Please design the lower tray of an 81-vial freezer box. Heights are from the bench, distances from the box's centre.

- Vials: 9 x 9 at 14 mm pitch, bodies 12.5, standing at 1.5; 4 N in all.
- Lid: lands flush at 26; 132 square, walls 1.5, rear corners cut 5.5 at 45°. A thumbnail slot in the middle of each side, 21 long and 2.4 high, lies half in the lid.
- Vial grid: its skirt's edge must rest at 15.5. The skirt is 1.2 thick, its outside at 63.95. Two windows each left and right, at ±49, 9.5 long and up to 20.5; sills at 17.0 outside, rising inward 5 in 6. The grid must resist a 25 N pull, yet come out by hand.
- Box below: ridges 0.4 high and 42 long, centred on each side, inner faces at 61.5.

Stacked boxes press on the rim with 20 N. Liquid must drain, on a bench too. It sees -196 °C and 121 °C steam. We need 100,000 a year.

The tray must stay tough at -196 °C and bear steam, so it is polycarbonate. At 100,000 a year it is injection moulded, with 1.5 mm walls to match the lid's.

The floor is 1.1 mm thick and stands on eight feet 0.4 mm high. Their outer faces lie at 61.2, which leaves 0.3 mm inside the ridges below. The gaps between them let liquid away.

Eight slim ribs carry the skirt at 15.5. They stand at ±35, between the vials at ±28 and ±42.

Four hooks, 8 mm long, enter the windows and reach 1.5 mm in from the skirt's outside. Their backs slope like the sills, so the grid rides out by hand. In a corner, one hook takes nearly the whole 25 N. With a catch of only 0.6 mm it would let go at about 11 N, some 14 N short. The 1.5 mm catch bends skirt and wall 2.5 times as far and gives 11 x 1.5 / 0.6 = 27.5 N a hook. The backs rise 1.25 mm over that depth, which is the sills' 5 in 6; much flatter backs could lock, as polycarbonate's friction on itself reaches about 0.66. The hooks end at 62.46, 0.3 mm past the skirt but clear of the vials, which reach 62.25. The grid comes out by hand one corner at a time. A steel blade through the floor forms each back without an undercut, and its slot drains too.

Four 6 mm drains at ±38.5 stay partly open beside the vials over them.

CAD program (CadQuery, mm):

```python
"""Base."""

from math import radians, sqrt, tan
import cadquery as cq

SIZE = 132
SEAM = 26  # where the lid stands on the base
KEY = 5.5  # the two cut corners at the rear
WALL, PLATE = 1.5, 1.1  # sides; floor and ceiling
DRAFT, FIT_DRAFT = 1.5, 0.5  # walls; ribs and the grid's skirt
CORNER_R, EDGE_R, INNER_R, ROOT_R = 2.2, 0.8, 0.6, 0.3
PITCH = 14
SLOT_L, SLOT_H = 21, 2.4  # thumbnail slot in each wall, half in the base and half in the lid
RIB_T, RIB_W, RIB_INSET = 1.3, 2.4, 2.4  # upright ribs: section at the root; its middle from the outside
STACK_H, STACK_PLAY = 0.4, 0.3  # the feet stand inside the ridges of the box below
VENT_AT = 38.5
DIMPLE_D, DIMPLE_DEPTH = 4, 0.1  # the pin gates of lid and floor lie sunk, clear of the bench and the next box
FLOOR = STACK_H + PLATE
FOOT_W, FOOT_R, FOOT_GAP = 1.2, 5, 14
DRAIN_D = 6  # wide enough to stay open beside the vial that stands on it
SEAT_AT = 2.5 * PITCH  # ribs that carry the grid
HOOK_AT, HOOK_L = 3.5 * PITCH, 8  # hooks that keep the grid in, near the corners, where the walls don't bow
HOOK_CATCH, HOOK_BACK = 1.5, 1.25  # depth and rise of the sloping back, over which the grid pulls out by hand for cleaning
HOOK_LAND, HOOK_LEAD, HOOK_PLAY = 0.4, 2, 0.1  # with play, so that base and grid are autoclaved unloaded
BLADE_T, SHUT_DRAFT = 2, 3  # the steel that forms each hook's back comes through a slot in the floor
DECK, GRID_H = 35, 19.5  # top of the deck over the bench; depth of the skirt
SEAT = DECK - GRID_H
GRID_INSET = 1.9
WINDOW_Z = 1.5
RIDGE_W = 3
RIDGE_AT = 63
RECESS_Z = 6
RECESS_RAMP = 0.8
HALF = SIZE / 2
SKIRT = HALF - GRID_INSET
WAIST = SEAM + RECESS_Z + RECESS_RAMP - SEAT  # the grid's skirt is widest this far above its edge
HOOK_Z = SEAT + WINDOW_Z + HOOK_PLAY + HOOK_BACK  # the hooks' crest
FIELD = 2 * (RIDGE_AT - RIDGE_W / 2 - STACK_PLAY)  # the square inside the ridges
ENDS, FLANKS = (0, 180), (90, 270)  # rear and front walls; left and right walls


def lean(height, draft=DRAFT):
    return height * tan(radians(draft))


def wall_at(rise):
    """The inner face of a wall of base or lid, so far from the seam."""
    return HALF - WALL - lean(rise)


def skirt_at(z):
    """The outer face of the grid's skirt, so far above its edge."""
    return SKIRT - lean(abs(z - WAIST), FIT_DRAFT)


def keyed_block(z0, z1, inset=0, corner=CORNER_R, edge=EDGE_R):
    """The box's plan at z0, set in by inset and drafted down to z1, with its corners and lower edges rounded."""
    half, cut = HALF - inset, KEY - inset * (2 - sqrt(2))
    return (
        cq.Workplane("XY", origin=(0, 0, z0))
        .polyline([(-half, -half), (half, -half), (half, half - cut), (half - cut, half), (cut - half, half), (-half, half - cut)])
        .close()
        .extrude(z1 - z0, taper=DRAFT)
        .edges("<<Z[1]")
        .fillet(corner)
        .faces("<Z")
        .edges()
        .fillet(edge)
    )


def on_walls(part, along, walls=ENDS + FLANKS):
    """The part at two places on each wall, with its x along the wall and y outward."""
    places = [
        cq.Location((0, 0, 0), (0, 0, 1), wall) * cq.Location((x, 0, 0))
        for wall in walls
        for x in (-along, along)
    ]
    return cq.Workplane("XY").newObject([part.val().moved(place) for place in places])


def wall_ribs(z0, z1, along):
    """Two upright ribs inside each wall, from their root at z0 to z1."""
    rib = (
        cq.Workplane("XY", origin=(0, HALF - RIB_INSET, z0))
        .rect(RIB_T, RIB_W)
        .extrude(z1 - z0, taper=FIT_DRAFT)
    )
    return on_walls(rib, along)


def at_rib_root(edge):
    """Whether an edge lies where a rib runs into its wall."""
    center = edge.Center()
    along, outward = sorted((abs(center.x), abs(center.y)))
    return abs(along - SEAT_AT) < RIB_T and outward > HALF - 2.5


def wall_bars(profile, length, along, walls):
    """Two bars on each of the walls, of a profile given outward and up."""
    bar = cq.Workplane("YZ", origin=(-length / 2, 0, 0)).polyline(profile).close().extrude(length)
    return on_walls(bar, along, walls)


def hooks():
    """On the base's flanks: a sloping back, a land and a lead-in."""
    root, crest, land = HALF - WALL, skirt_at(WINDOW_Z) - HOOK_CATCH, HOOK_Z + HOOK_LAND
    back = (root - crest) * HOOK_BACK / HOOK_CATCH
    return wall_bars([(root, HOOK_Z - back), (root, land + HOOK_LEAD), (crest, land), (crest, HOOK_Z)], HOOK_L, HOOK_AT, FLANKS)


def hook_slots():
    """The room under each hook, open through the floor, where it is a further drain."""
    sections = []
    for drop in (0, HOOK_Z):
        wall, flare = wall_at(SEAM - HOOK_Z) + lean(drop, FIT_DRAFT), lean(drop, SHUT_DRAFT)
        depth = BLADE_T + flare
        section = cq.Workplane("XY", origin=(0, wall - depth / 2, HOOK_Z - drop)).rect(HOOK_L + 2 * flare, depth)
        sections.append(section.val())
    slot = cq.Workplane(obj=cq.Solid.makeLoft(sections))
    return on_walls(slot, HOOK_AT, FLANKS)


base = (
    keyed_block(SEAM, STACK_H)
    .cut(keyed_block(SEAM, FLOOR, WALL, corner=CORNER_R - WALL, edge=INNER_R))
    .union(wall_ribs(FLOOR, SEAT, SEAT_AT))
    .edges()
    .filter(at_rib_root)
    .fillet(ROOT_R)
    .cut(hook_slots())
    .union(hooks())
)

# thumbnail slots, through opposite walls at once
for plane in ("XZ", "YZ"):
    base = base.cut(cq.Workplane(plane, origin=(0, 0, SEAM)).slot2D(SLOT_L, SLOT_H).extrude(SIZE, both=True))

# feet along each ridge and round each corner, with gaps beside the drains
gap = cq.Workplane("XY", origin=(0, FIELD / 2, 0)).rect(FOOT_GAP, FOOT_GAP).extrude(STACK_H)
feet = (
    cq.Workplane("XY")
    .rect(FIELD, FIELD)
    .extrude(STACK_H)
    .edges("|Z")
    .fillet(FOOT_R)
    .faces("|Z")
    .shell(-FOOT_W)
    .cut(on_walls(gap, VENT_AT))
)
base = base.union(feet)

# the gate's dimple
base = base.cut(cq.Workplane("XY", origin=(0, 0, STACK_H)).circle(DIMPLE_D / 2).extrude(DIMPLE_DEPTH))

# drains
base = (
    base.copyWorkplane(cq.Workplane("XY", origin=(0, 0, FLOOR)))
    .rarray(2 * VENT_AT, 2 * VENT_AT, 2, 2)
    .hole(DRAIN_D)
)

result = base
```
